Datum: waist axis and floor face; x forward, z up; mm.
- Carries a printing robot's waist and houses its cables and boards; 300 a year.
- Pedestal: M16 on a 520 circle at 0/120/240°; 25 mm guide sleeves at the last two, 10 deep.
- Waist reducer at z 131: 176 spigot, nine M12 at radius 68, 6 mm grease outlet at (−14, 78), drained to a side plug.
- Cable sleeve: 70 bore, three M5 at radius 41.
- Rear plates at x −330: M5 at y ±106, z 20/64/94/160.
- Cable clamp, from below, (−180, 0), z 68: M5 at y ±27, M3 at y −12.5.
- Earth screw: M6, (−231, 78), z 36.
- Bottom plate: M4 at radius 180, 0/60/120/240/300°, and x −315/−230, y ±106.
- A 28 mm pin on the turning part, radius 185, ending at z 140, must be stopped at the rear: 10.8 kN.
- Overturning 2.7 kN m; spatter, dust.

The base must pass 2.7 kN m to three bolts and also be a closed box for cables. One ductile iron sand casting over a core does both, without the long welds of a fabrication.

- A bell tapers from radius 194 at the floor to 162 at the deck. Three feet carry it, each with two ribs up to the deck. The worst bolt sees 2 x 2,700/(3 x 0.26) = 6.9 kN.
- The deck is 21 mm thick under the reducer, whose screws come from below.
- A tunnel joins the bell to the rear box, so cables run from the plugs to the waist under cover. A bar across the box's mouth backs the joint between the two rear plates.
- The stop is a lug 24 mm wide, rising to z 158. The pin pushes near its top, 33 mm above the tunnel roof: about 105 MPa, even without help from the box behind.
- The bottom plate lies in a 6 mm rebate, clear of the pedestal.
- Feet and deck are milled in two clampings.

CAD program (CadQuery, mm):

```python
"""Base."""

import math
import cadquery as cq


class Cut:
    def __init__(self, kind, way, size, top, floor, at=((0, 0),), fine=0):
        self.kind, self.way, self.size = kind, way, size
        self.top, self.floor, self.at, self.fine = top, floor, at, fine


class Reducer:
    def __init__(self, output, bore, screw_at):
        self.output, self.bore, self.screw_at = output, bore, screw_at


class Clamp:
    def __init__(self, power, screws):
        self.power, self.screws = power, screws


def circle(radius, angles, centre=(0, 0)):
    """Places on a circle: so many at even steps, or at the angles listed."""
    angles = [360 * k / angles for k in range(angles)] if isinstance(angles, int) else angles
    return [(centre[0] + radius * math.cos(math.radians(a)), centre[1] + radius * math.sin(math.radians(a))) for a in angles]


def spot(way, level, at=(0, 0)):
    """A place whose z points that way."""
    u, v = at
    sign = 1 if way[0] == "+" else -1
    origin, x_dir, normal = {
        "X": ((level, u, v), (0, 1, 0), (sign, 0, 0)),
        "Y": ((u, level, v), (1, 0, 0), (0, sign, 0)),
        "Z": ((u, v, level), (1, 0, 0), (0, 0, sign)),
    }[way[1]]
    return cq.Location(cq.Plane(origin, x_dir, normal))


def sync_mark(way, level, at):
    """A drilled dot. The two dots of a joint stand in line at its zero."""
    return Cut("drill", way, MARK, level, level + MARK_DEPTH * (1 if way[0] == "-" else -1), [at])


def plug_tap(way, top, floor, at=((0, 0),)):
    """The port of a DIN 906 plug, whose taper thread tightens in it about flush."""
    return Cut("tap", way, PLUG, top, floor, at, fine=PLUG_PITCH)


def clamp_taps(clamp, way, top, floor, at, across, fixing=6.5):
    """The holes under a clamp: two for its screws, and one for the screw that fixes its lower half. across: the direction of its signal groove."""
    return [Cut("tap", way, 5, top, floor, circle(clamp.screws, (across, across + 180), at)),
            Cut("tap", way, 3, top, top + math.copysign(fixing, floor - top), circle(clamp.power / 2 + 1, [across], at))]


STOCK, DRAFT, LEAD_IN, POCKET_CORNER = 3, 1.5, 0.5, 11
FUNNEL_ANGLE, FUNNEL_DEEP = 30, 2.5  # the cone that leads an O-ring into its bore
MARK, MARK_DEPTH = 3, 1.5
PITCH = {3: 0.5, 4: 0.7, 5: 0.8, 6: 1, 8: 1.25, 10: 1.5, 12: 1.75, 16: 2, 20: 2.5, 22: 1.5}
CLEAR = {3: 3.4, 4: 4.5, 5: 5.5, 6: 6.6, 8: 9, 10: 11, 12: 13.5, 16: 18.5}
PLUG = 10
PLUG_PITCH = 1
SQUEEZE = 0.2
WAIST_REDUCER = Reducer(output=176, bore=70, screw_at=circle(68, 9))
BASE_FOOT_R, BASE_TOP_R, DECK, DECK_UNDER, WAIST_FACE = 194, 162, 132, 108, 131
BASE_ROOM_R = 172
FOOT_CIRCLE, FOOT_R, FOOT_HEIGHT = 260, 30, 42
BOX_REAR, BOX_FRONT, BOX_HALF, BOX_TOP, BOX_WALL = -330, -205, 117, 186, 17
TUNNEL_HALF = 76
REBATE = 6
LUG_HALF, LUG_FRONT, LUG_TOP = 12, -170, 158
BASE_CLAMP_AT, BASE_CLAMP_LEVEL, EARTH_AT, EARTH_LEVEL, EARTH_PAD = -180, 68, (-231, 78), 36, 18  # the seats of clamp and earth screw are left bare
BASE_CLAMP = Clamp(power=23, screws=27)
BOTTOM_R = 186
BOTTOM_AT = [*circle(180, (0, 60, 120, 240, 300)), *[(x, y) for x in (-315, -230) for y in (-106, 106)]]
BOX_BAR, BOX_BAR_DEEP = (72, 86), 12  # the bar across the box's mouth, where panel and service cover meet
PANEL_AT, SERVICE_AT = ([(y, z) for y in (-106, 106) for z in levels] for levels in ((20, 64), (94, 160)))
GUIDE_SEAT, GUIDE_DEPTH = 25, 10  # two feet stand on the guide sleeves of the foundation
SLEEVE_AT = circle(41, 3)
FOOT_AT = circle(FOOT_CIRCLE, 3)
OUTLET, OUTLET_AT, OUTLET_LEVEL, OUTLET_MOUTH, OUTLET_RING = 6, (-14, 78), 120, 167, (8, 2)
OUTLET_RING_FLOOR, OUTLET_PLUG_AT = WAIST_FACE - (1 - SQUEEZE) * OUTLET_RING[1], [(OUTLET_AT[0], OUTLET_LEVEL)]
BASE_CUTS = [
    Cut("sink", "+Z", 36, FOOT_HEIGHT + 2, FOOT_HEIGHT - 2, FOOT_AT),
    Cut("pocket", "+Z", (30, 2 * BOX_HALF + 30), BOX_TOP, BOX_TOP / 2 - 1, [(BOX_REAR - 15, 0)]),
    Cut("face", "-Z", (640, 520), -STOCK, 0, [(-20, 0)]),
    Cut("pocket", "-Z", (30, 2 * BOX_HALF + 30), 0, BOX_TOP / 2 + 1, [(BOX_REAR - 15, 0)]),
    Cut("recess", "-Z", 2 * BOTTOM_R + 2, 0, REBATE),
    Cut("pocket", "-Z", (140, 226), 0, REBATE, [(BOX_FRONT - 74, 0)]),
    Cut("pocket", "-Z", (90, 140), 0, REBATE, [(BOX_FRONT + 15, 0)]),
    Cut("pocket", "-Z", (44, 96), BASE_CLAMP_LEVEL - STOCK, BASE_CLAMP_LEVEL, [(BASE_CLAMP_AT, 0)]),
    Cut("tap", "-Z", 4, REBATE, REBATE + 10, BOTTOM_AT),
    *clamp_taps(BASE_CLAMP, "-Z", BASE_CLAMP_LEVEL, BASE_CLAMP_LEVEL + 11, (BASE_CLAMP_AT, 0), -90),
    Cut("sink", "-Z", EARTH_PAD + 4, EARTH_LEVEL - STOCK, EARTH_LEVEL, [EARTH_AT]),
    Cut("tap", "-Z", 6, EARTH_LEVEL, EARTH_LEVEL + 13, [EARTH_AT]),
    Cut("seat", "-Z", GUIDE_SEAT, 0, GUIDE_DEPTH, FOOT_AT[1:]),
]
DECK_CUTS = [
    Cut("recess", "-Z", 162, DECK_UNDER, DECK_UNDER + 2),
    Cut("funnel", "-Z", WAIST_REDUCER.bore, DECK_UNDER + 2, DECK_UNDER + 2 + FUNNEL_DEEP),  # the sleeve's O-ring comes from below
    Cut("recess", "+Z", 204, DECK + 2 * STOCK, DECK + STOCK),
    Cut("seat", "+Z", WAIST_REDUCER.output, DECK + STOCK, WAIST_FACE),
    Cut("seat", "+Z", WAIST_REDUCER.bore, WAIST_FACE, DECK_UNDER),
    Cut("drill", "+Z", CLEAR[12], WAIST_FACE, DECK_UNDER, WAIST_REDUCER.screw_at),
    Cut("tap", "+Z", 5, WAIST_FACE, DECK_UNDER, SLEEVE_AT),
    Cut("sink", "+Z", OUTLET_RING[0] + 2 * OUTLET_RING[1], WAIST_FACE, OUTLET_RING_FLOOR, [OUTLET_AT]),
    Cut("drill", "+Z", OUTLET, OUTLET_RING_FLOOR, OUTLET_LEVEL, [OUTLET_AT]),
]
BASE_HOLES = [Cut("drill", "+Z", CLEAR[16], FOOT_HEIGHT - 2, -1, FOOT_AT), Cut("tap", "-X", 5, BOX_REAR, BOX_REAR + 11, PANEL_AT + SERVICE_AT),
              plug_tap("+Y", OUTLET_MOUTH, OUTLET_MOUTH - 16, OUTLET_PLUG_AT), Cut("drill", "+Y", PLUG - PLUG_PITCH, OUTLET_MOUTH, OUTLET_AT[1] - 2, OUTLET_PLUG_AT),
              sync_mark("+Z", DECK, (0, 138))]


def outline(corners):
    """A polygon of (u, v) or (u, v, corner radius)."""
    points = [c[:2] for c in corners]
    sketch = cq.Sketch().polygon([*points, points[0]])
    for c in corners:
        if len(c) > 2:
            sketch = sketch.reset().vertices(cq.selectors.NearestToPointSelector((*c[:2], 0))).fillet(c[2])
    return sketch.reset()


def rectangle(u0, v0, u1, v1, radius):
    return outline([(u0, v0, radius), (u1, v0, radius), (u1, v1, radius), (u0, v1, radius)])


def belt(*wheels):
    """The outline of a belt round circles (u, v, radius), listed anticlockwise."""
    pairs = list(zip(wheels, [*wheels[1:], wheels[0]]))
    leaves = [math.degrees(math.atan2(b[1] - a[1], b[0] - a[0]) - math.acos((a[2] - b[2]) / math.dist(a[:2], b[:2]))) for a, b in pairs]
    sketch = cq.Sketch()
    for k, (a, b) in enumerate(pairs):
        wrap = (leaves[k] - leaves[k - 1]) % 360
        sketch = sketch.arc(*circle(a[2], [leaves[k] - wrap, leaves[k] - wrap / 2, leaves[k]], a))
        sketch = sketch.segment(*circle(a[2], [leaves[k]], a), *circle(b[2], [leaves[k]], b))
    return sketch.assemble().reset()


def revolved(corners):
    """A solid of revolution from corners (radius, z) or (radius, z, corner radius)."""
    return cq.Workplane("XZ").placeSketch(outline(corners)).revolve(360, (0, 0, 0), (0, 1, 0))


def drafted(sketch, place, height, edge=0, draft=DRAFT):
    """A boss or pocket that rises from the place with draft, its far edge rounded."""
    solid = cq.Workplane("XY").placeSketch(sketch).extrude(height, taper=draft)
    if edge:
        solid = solid.faces(">Z").edges().fillet(edge)
    return cq.Workplane(obj=solid.val().moved(place))


def sideways(sketch, half):
    """A prism along y, to both sides of the middle, from an outline in x and z."""
    return cq.Workplane("XZ", origin=(0, half, 0)).placeSketch(sketch).extrude(2 * half)


def blend(body, solid, radius):
    """Adds to the body, with a fillet where the two meet."""
    joined = body.union(solid)
    seams = cq.Compound.makeCompound(joined.edges().vals()).cut(*body.edges().vals(), *solid.edges().vals())
    return joined.newObject(seams.Edges()).fillet(radius).clean()


def hole_outline(cut):
    """Half the section of a round feature, as (radius, z) under its top."""
    r, depth = cut.size / 2, abs(cut.top - cut.floor)
    if cut.kind == "seat":
        return [(0, 0), (r + LEAD_IN, 0), (r, -LEAD_IN), (r, -depth), (0, -depth)]
    if cut.kind == "funnel":
        return [(0, 0), (r + depth * math.tan(math.radians(FUNNEL_ANGLE)), 0), (r, -depth), (0, -depth)]
    wall = [(0, 0), (r, 0), (r, -depth)]
    if cut.kind in ("recess", "sink"):
        return [*wall, (0, -depth)]
    if cut.kind == "tap":
        pitch = cut.fine or PITCH[cut.size]
        r, lead = (cut.size - pitch) / 2, 2 * pitch
        wall, depth = [*wall, (r, -depth), (r, -depth - lead)], depth + lead
    return [*wall, (0, -depth - 0.6 * r)]


def machine(body, cuts):
    """Takes faces, seats and holes off the body."""
    for cut in cuts:
        if cut.kind in ("face", "pocket"):
            corner = POCKET_CORNER if cut.kind == "pocket" else 1
            tool = cq.Workplane("XY").rect(*cut.size).extrude(-abs(cut.top - cut.floor)).edges("|Z").fillet(corner)
        else:
            tool = revolved(hole_outline(cut)[::-1])
        body = body.cut(cq.Workplane("XY").newObject([tool.val().moved(spot(cut.way, cut.top, at)) for at in cut.at]))
    return body


def base_core():
    """The room under the deck, the cable tunnel with its clamp boss, and the connector box with the rib of the earth screw."""
    floor = cq.Location((0, 0, -STOCK))
    return (
        revolved([(0, -STOCK), (BASE_ROOM_R, -STOCK), (BASE_ROOM_R - 1, 40, 20), (BASE_TOP_R - 10, DECK_UNDER, 12), (29, DECK_UNDER), (28, DECK + 20), (0, DECK + 20)])
        .union(drafted(rectangle(BOX_FRONT - 40, 14 - TUNNEL_HALF, -100, TUNNEL_HALF - 14, 12), floor, DECK_UNDER, 8))
        .union(drafted(rectangle(BOX_REAR - 40, BOX_WALL - BOX_HALF, BOX_FRONT - 12, BOX_HALF - BOX_WALL, 12), floor, BOX_TOP - 9, 6, 1))
        .cut(drafted(rectangle(-12, -38, 12, 38, 8), spot("-Z", DECK_UNDER, (BASE_CLAMP_AT, 0)), DECK_UNDER - BASE_CLAMP_LEVEL + STOCK))
        .cut(drafted(belt((0, 0, EARTH_PAD / 2 + 3), (18, 0, EARTH_PAD / 2 + 3)), spot("-Z", BOX_TOP - 10, EARTH_AT), BOX_TOP - 10 - EARTH_LEVEL + STOCK, draft=1.2))
        .cut(sideways(rectangle(BOX_REAR - STOCK, BOX_BAR[0], BOX_REAR + BOX_BAR_DEEP, BOX_BAR[1], 2.5), BOX_HALF))
    )


def cast_base():
    floor = cq.Location((0, 0, -STOCK))
    foot = belt((FOOT_CIRCLE, 0, FOOT_R), (140, 0, 62))
    gusset = outline([(140, FOOT_HEIGHT - 8), (236, FOOT_HEIGHT - 8), (172, DECK - 4, 10), (140, DECK - 4)])
    base = revolved([(0, -STOCK), (BASE_FOOT_R, -STOCK), (BASE_FOOT_R - 1, 24, 20), (BASE_TOP_R, DECK, 8), (100, DECK), (98, DECK + 2 * STOCK), (0, DECK + 2 * STOCK)])
    base = base.rotate((0, 0, 0), (0, 0, 1), 60)
    base = blend(base, drafted(rectangle(BOX_FRONT - 20, -TUNNEL_HALF, -100, TUNNEL_HALF, 5), floor, DECK - 6, 10), 8)
    base = blend(base, drafted(rectangle(BOX_REAR - 40, -BOX_HALF, BOX_FRONT, BOX_HALF, 20), floor, BOX_TOP + STOCK, 12, 1), 8)
    base = base.union(drafted(rectangle(BOX_FRONT - 10, -LUG_HALF, LUG_FRONT, LUG_HALF, 4), cq.Location((0, 0, DECK - 12)), LUG_TOP - DECK + 12, 2))
    rear = cq.Plane((BOX_REAR - 5.5, 0, 0), (0, 1, 0), (1, 0, -0.018))
    base = base.cut(cq.Workplane(rear).rect(1000, 1000).extrude(-100))
    for angle in (0, 120, 240):
        base = blend(base, drafted(foot, cq.Location((0, 0, -STOCK), (0, 0, 1), angle), FOOT_HEIGHT + STOCK, 5, 3), 10)
        for side in (-1, 1):
            rib = drafted(rectangle(130, 27 * side - 7, 250, 27 * side + 7, 4), cq.Location((0, 0, FOOT_HEIGHT - 8)), DECK - FOOT_HEIGHT + 8)
            rib = rib.intersect(sideways(gusset, 50))
            rib = rib.edges().filter(lambda e: e.Center().x > 145 and e.Center().z > FOOT_HEIGHT).fillet(4)
            base = blend(base, rib.rotate((0, 0, 0), (0, 0, 1), angle), 4)
    return base


result = machine(cast_base().cut(base_core()), BASE_CUTS + DECK_CUTS + BASE_HOLES)
```
